This is the cap that a user presses to switch a laboratory meter on, with wet or gloved fingers, and must find at a glance among smaller keys. It moves in a hole 17.5 mm square with 5.25 mm corners. Measured from the panel's face, a rubber boot in the hole has a flat roof 13.8 mm square at +0.5 mm, with sides falling at 45°, and a rim at -0.8 mm where the cap must land at full travel. The roof has four blind holes, 1.8 mm across and 3.2 mm deep, at 4 mm either side of both centre lines, each over an electrical contact. Pressing takes up to 5 N, often off centre. The cap may stand 3 mm proud. Yearly need: 5,000.

ABS, injection moulded in orange so that the key stands out, suits a small cap that is handled daily and bonds well to a primed boot.

The cap is 17 mm square with 5 mm corners, which leaves 0.25 mm all round in the hole. It stands 2 mm proud, so at the full 0.8 mm of travel it is still 1.2 mm above the panel and a glove can feel it. The top edge is rounded to 0.8 mm, and the sides have 1° of draft.

Underneath, a 0.5 mm hollow with sloping sides fits over the boot's roof, so the rim starts level with the panel and lands on the boot's rim. The top is 1.5 mm thick. Four 2 mm studs, 3 mm long, push into the 1.8 mm holes. They locate the cap while the adhesive sets, and carry an off-centre push straight to the nearest contact.

CAD program (build123d, mm):

```python
"""Power key."""

from build123d import *

POWER_KEY = (17, 17, 5)
KEY_PROUD = 2
KEY_ROOF = 0.5
STUD = (2, 3)
POWER_PILLS = [(x, y) for x in (-4, 4) for y in (-4, 4)]
CUT = Mode.SUBTRACT


def prism(plan, z0, z1, spots=((0, 0),), taper=0, mode=Mode.ADD):
    """A sketch at z0, extruded to z1, narrowed by the draft angle and copied to each spot."""
    with BuildPart() as block:
        extrude(plan, z1 - z0)
        if taper:
            draft([face for face in block.faces() if abs(face.normal_at().Z) < 0.5], Plane.XY, taper if z1 > z0 else -taper)
    with Locations(*[(x, y, z0) for x, y in spots]):
        add(block.part, mode=mode)


def disc(d, z0, z1, *args, **more):
    """Round bosses or holes."""
    with BuildSketch() as plan:
        Circle(d / 2)
    prism(plan.sketch, z0, z1, *args, **more)


def slab(size, corner, z0, z1, *args, **more):
    """Blocks or pockets, with round corners if a radius is given."""
    with BuildSketch() as plan:
        RectangleRounded(*size[:2], corner) if corner else Rectangle(*size[:2])
    prism(plan.sketch, z0, z1, *args, **more)


def grown(size, by):
    return size[0] + 2 * by, size[1] + 2 * by


size = POWER_KEY
pills = POWER_PILLS

with BuildPart() as key:
    slab(size, size[2], 0, KEY_PROUD, taper=1)
    fillet(key.edges().group_by(Axis.Z)[-1], 0.8)
    slab(grown(size, -0.8), size[2] - 0.8, 0, KEY_ROOF, taper=30, mode=CUT)  # hollow, bonded onto the boot's roof
    disc(STUD[0], KEY_ROOF, KEY_ROOF - STUD[1], pills)

result = key.part
```
